The cell and flight board of a palm-sized folding quadcopter hang from this plate, which also ties together the tops of four 3 mm studs at (±55, ±25) mm from its centre. A cell holder, 24.7 mm wide, is bonded beneath it from x = -11.7 to 41.5; over that length it is 7.3 mm deep, may reach only 6.4 mm below the plate's underside, and has a moulding stub in the middle of its end at x = -11.7. The flight board's upper face lies 1.8 mm below the plate on two foam pads, 18 x 8.5 x 3 mm, at (-35, ±18.7), and a socket's soldered legs stand up from it at (-35.4, ±2.5). The cell, 18 mm wide and centred on y = 0, is changed by hand: it slides out past the plate's end at x = 60, with its upper face 0.2 mm below the plate's underside. A 5 g payload is tied on top. The plate may weigh 12 g, must fit a case 140 x 70 mm and is used indoors, at 1,000 a year.

The holder is 0.9 mm too deep for its room, so it sits in a bay cut 1 mm into the underside of a 2 mm plate. The 3 mm foam pads have only 1.8 mm, so they sit in pockets 1.2 mm deep. The same depth serves two wells over the board, of which the outer one clears the socket's legs. A gap in the rib beside the bay takes the moulding stub.

Phenolic laminate is routed, with all cuts from the underside in one set-up. The bay is 25.1 mm wide without a rib, so its floor is 1 mm thick; the other floors are 0.8 mm.

Holder, board and studs don't need the plate's sides at mid-length, so it is waisted to 30 mm there, which leaves a rim of about 2.4 mm along the bay. The waist takes out 1,350 mm² x 2 mm, or 3.8 g of solid laminate. Holes of 3.2 mm clear the studs, and four 3 mm holes take ties. Two of these are at (56, ±11), because a tie between holes nearer the middle, about 1 mm thick, would run under the plate across the path of the cell, which has 0.2 mm, and the cell couldn't be changed until the tie was cut. Each of the two takes its own tie, 2.5 mm wide, which runs round the plate's end and passes the cell's side by about 0.7 mm; a single tie through both would cross the path again.

The model, in build123d:

```python
"""Top plate."""

from math import radians, tan
from build123d import *

STUD_X, STUD_Y = 55, 25
PLATE_T = 2
PLATE_R = 5
PLATE_L, PLATE_W = 2 * (STUD_X + PLATE_R), 2 * (STUD_Y + PLATE_R)
WAIST_W, WAIST_L, WAIST_R = 30, 30, 10  # its flanks run at 45 degrees
CAP_HOLE = 3.2
TIE_HOLE = 3
TIE_HOLES = [(-51.5, 4), (-50.5, -1.5)]
TIE_HOLES += [(56, 11), (56, -11)]  # beside the cell's path: each takes its own tie, round the plate's end
POCKET_DEPTH, POCKET_R, RIB = 1.2, 2, 1.6  # lightening pockets in the underside
CORNER_PAD = 11
WING_X, WELL_X = 21, -47.5  # where the top plate's wing pockets begin, and the two wells over the board
BAY_DEPTH = 1  # the cell holder's bay is the widest pocket and has no rib, so its floor is thicker
RELIEF_L, RELIEF_W = 8, 6  # a gap in the rib between wells and bay takes the stub of the cell holder's gate
CRANK = 8
CELL_L = 62
CELL_W = 18
CELL_X = 21.5
CELL_END_PLAY = 0.2
CELL_SIDE_PLAY = 0.25
BAY_PLAY = 0.2
HOLDER_WALL = 1.1
RAIL_W = 2
FLARE_W = 2
HOLDER_IN = CELL_W / 2 + CELL_SIDE_PLAY
HOLDER_OUT = HOLDER_IN + HOLDER_WALL
HOLDER_W = 2 * (HOLDER_OUT + FLARE_W)
STOP_X = -CELL_L / 2 - CELL_END_PLAY
BAY_X, BAY_END, BAY_W = CELL_X + STOP_X - RAIL_W - BAY_PLAY, CELL_X + CELL_L / 2 - 2, HOLDER_W + 2 * BAY_PLAY
LEFT_OPEN, RIGHT_OPEN, TUCK = 45, 40, 6  # angles of the quadcopter's folding arms, which this plate doesn't use
LEFT_SWING, RIGHT_SWING = 180 - LEFT_OPEN, 180 - RIGHT_OPEN + TUCK
CORNERS = [
    dict(name="near left", end=-1, side=-1, angle=180 + LEFT_OPEN, fold=LEFT_SWING, crank=0, hand=-1, spin=0, socket=(-13.7, 17.5, -90)),
    dict(name="far left", end=-1, side=1, angle=180 - LEFT_OPEN, fold=-LEFT_SWING, crank=0, hand=1, spin=0, socket=(-13.7, -17.5, -90)),
    dict(name="far right", end=1, side=1, angle=RIGHT_OPEN, fold=RIGHT_SWING, crank=CRANK, hand=-1, spin=0, socket=(9, -14.2, 90)),
    dict(name="near right", end=1, side=-1, angle=-RIGHT_OPEN, fold=-RIGHT_SWING, crank=-CRANK, hand=1, spin=3, socket=(9, 14.2, 90)),
]
STUDS = [(c["end"] * STUD_X, c["side"] * STUD_Y) for c in CORNERS]


def top_outline(inset=0):
    """The waisted plate, or with an inset the sharp-cornered field inside its rim."""
    mouth = WAIST_L + PLATE_W - WAIST_W
    slip = inset * tan(radians(22.5))
    with BuildSketch() as outline:
        Rectangle(PLATE_L - 2 * inset, PLATE_W - 2 * inset)
        for side in (-1, 1):
            floor, edge = side * (WAIST_W / 2 - inset), side * (PLATE_W / 2 - inset)
            notch = [(-WAIST_L / 2 - slip, floor), (WAIST_L / 2 + slip, floor), (mouth / 2 + slip, edge), (-mouth / 2 - slip, edge)]
            Polygon(*notch[::side], align=None, mode=Mode.SUBTRACT)
        if not inset:
            fillet([v for v in outline.vertices() if abs(v.X) < STUD_X], WAIST_R)
            fillet([v for v in outline.vertices() if abs(v.X) > STUD_X], PLATE_R)
    return outline.sketch


def corner_pads():
    with BuildSketch() as pads:
        with GridLocations(PLATE_L - CORNER_PAD, PLATE_W - CORNER_PAD, 2, 2):
            Rectangle(CORNER_PAD, CORNER_PAD)
    return pads.sketch


def top_pockets():
    """Four wing pockets, and two wells over the board; the outer one takes the cell socket's legs."""
    wells = BAY_X - WELL_X
    with BuildSketch() as pockets:
        add(top_outline(RIB))
        Rectangle(PLATE_L, BAY_W + 2 * RIB, mode=Mode.SUBTRACT)
        Rectangle(2 * WING_X, PLATE_W, mode=Mode.SUBTRACT)
        add(corner_pads(), mode=Mode.SUBTRACT)
        with Locations((WELL_X + (wells - RIB) / 2, 0)), GridLocations(wells / 2, 0, 2, 1):
            Rectangle(wells / 2 - RIB, BAY_W)
        fillet(pockets.vertices(), POCKET_R)
    return pockets.sketch


def holder_bay():
    with BuildSketch() as bay:
        with Locations(((BAY_X + BAY_END) / 2, 0)):
            RectangleRounded(BAY_END - BAY_X, BAY_W, POCKET_R)
    return bay.sketch


def gate_relief():
    with BuildSketch() as relief:
        with Locations((BAY_X - RIB / 2, 0)):
            RectangleRounded(RELIEF_L, RELIEF_W, POCKET_R)
    return relief.sketch


with BuildPart() as plate:
    extrude(top_outline(), PLATE_T, dir=(0, 0, 1))
    extrude(top_pockets(), POCKET_DEPTH, dir=(0, 0, 1), mode=Mode.SUBTRACT)
    extrude(holder_bay() + gate_relief(), BAY_DEPTH, dir=(0, 0, 1), mode=Mode.SUBTRACT)
    with Locations(*STUDS):
        Hole(CAP_HOLE / 2)
    with Locations(*TIE_HOLES):
        Hole(TIE_HOLE / 2)

result = plate.part
```
